- Horizontal member across the front of a vanity, between the doors and the row of fronts above. It is the lower chord of a girder that holds up a stone top.
- Datum: middle of its length and height.
- Corner posts at ±700 mm, each with one 8 mm hole, 16 mm deep, on the centre line.
- Four uprights are housed for it, 20.2 mm high and 18 mm deep, at ±145 and ±689.5 mm.
- Two plywood aprons, 12 mm thick, lie against its back. Their 4 mm screw holes are on the centre line at ±186.5, ±416.5 and ±646.5 mm.
- A 20 mm high moulding covers its front.
- Load: 1000 N at mid-span of the front gives 350 N m. Over the 161 mm between the chords that is a pull of 2.2 kN.
- Bathroom air. One per vanity, 1,000 a year.

A pull of 2.2 kN wants one unbroken length, so the rail runs 1400 mm from post to post and the uprights are cut round it. I make it in beech, 20 mm high and 18 mm thick, to fill their housings. At a screw hole about 325 mm² is left, and the stress is 2200 / 325 = 6.8 MPa, low for beech along the grain.

The six pilot holes in the back are 2.5 mm across and 14 mm deep, for 3.5 mm screws. They stop 4 mm short of the face, so nothing breaks out under the moulding. The screws clamp the aprons while the glue cures.

Each end has one 8 mm dowel hole, 16 mm deep. A single dowel is enough here because the housings and aprons stop the rail from turning. The shop crosscuts it and bores it in a jig.

The part in CadQuery (millimetres):

```python
"""Waist rail."""

import cadquery as cq

WIDTH = 1524
OVERHANG = 10
CASE_X = WIDTH / 2 - OVERHANG
BOARD = 18
POST = 52
RAIL_X = CASE_X - POST
RAIL = 20
STACK_X, OUTER_STILE = 136, 21
BAY_IN, BAY_OUT = STACK_X + BOARD, RAIL_X - OUTER_STILE
BAY_X = (BAY_IN + BAY_OUT) / 2
APRON_SCREWS_X = [-230, 0, 230]
DOWEL_D = 8
HALVED = 16
PILOT = 2.5
PILOT_DEEP = 14
SIDES = (-1, 1)

APRON_PILOTS_X = [bay * BAY_X + x for bay in SIDES for x in APRON_SCREWS_X]

result = (
    cq.Workplane("XY")
    .box(2 * RAIL_X, BOARD, RAIL)
    .faces("<X").workplane(origin=(0, 0, 0))
    .hole(DOWEL_D, HALVED)
    .faces(">X").workplane(origin=(0, 0, 0))
    .hole(DOWEL_D, HALVED)
    .faces(">Y").workplane(origin=(0, 0, 0))
    .pushPoints([(x, 0) for x in APRON_PILOTS_X])
    .hole(PILOT, PILOT_DEEP)
)
```
